- Needed: the piece that closes the top of a robot's welded steel column and carries the unit with its shoulders and head.
- Datum: centre of the shoulder unit, on the level of the tube ends; x left, y back, z up (mm).
- Tubes: two, steel, 25 wide and 40 deep, with centres at (±90, 23), ending at z 0. The column is welded and then coated as a whole.
- Shoulder unit: stands on two feet, x 118 to 145 on each side, y -36 to 36, with M4 threads at (±134, ±22). Its screws come from below.
- Cables: a bundle with plugs rises between the tubes and needs 90 x 28 clear, corners aside, centred at y 14. No sharp edge may touch it.
- Load: about 70 N of weight, and a 50 N push from any side, 47 mm above the datum.
- 300 a year, indoors.

The tubes are steel and the joint is a weld, so this is a flat plate of S235, 4 mm thick, laser-cut. It is powder coated together with the column.

The outline is 290 x 88 mm. Its width and front edge match the feet of the shoulder unit. At the back it runs to y 52, which leaves 9 mm behind the tubes for a fillet weld.

The four 4.5 mm holes lie 31.5 mm outside the tubes, so a key reaches the screws from below.

For the cables there is a slot of 100 x 36 mm between the tubes. A rubber edge strip takes 3 mm all round and leaves 94 x 30 clear. The slot ends 27.5 mm short of each tube, so the welds keep a full plate round them.

The model, in build123d:

```python
"""Column top."""

from build123d import *

SIDES = (1, -1)  # the robot's left and right
CLEAR = {3: 3.4, 4: 4.5, 5: 5.5, 8: 9, 10: 11}  # clearance holes
FRAME_T = 4
TOP_WAY = (100, 36)
TOP_WAY_Y = 14
FRAME_HALF = 118
FRAME_DEPTH = 72
FRAME_FOOT = 27
FRAME_SCREWS = [(side * (FRAME_HALF + 16), y) for side in SIDES for y in (-22, 22)]


def holes(d, points):
    """Round holes in the sketch that is being drawn."""
    with Locations(*points):
        Circle(d / 2, mode=Mode.SUBTRACT)


with BuildPart() as part:
    with BuildSketch():
        with Locations((0, 8)):
            RectangleRounded(2 * (FRAME_HALF + FRAME_FOOT), FRAME_DEPTH + 16, 8)
        with Locations((0, TOP_WAY_Y)):
            SlotOverall(*TOP_WAY, mode=Mode.SUBTRACT)
        holes(CLEAR[4], FRAME_SCREWS)
    extrude(amount=FRAME_T)

result = part.part
```
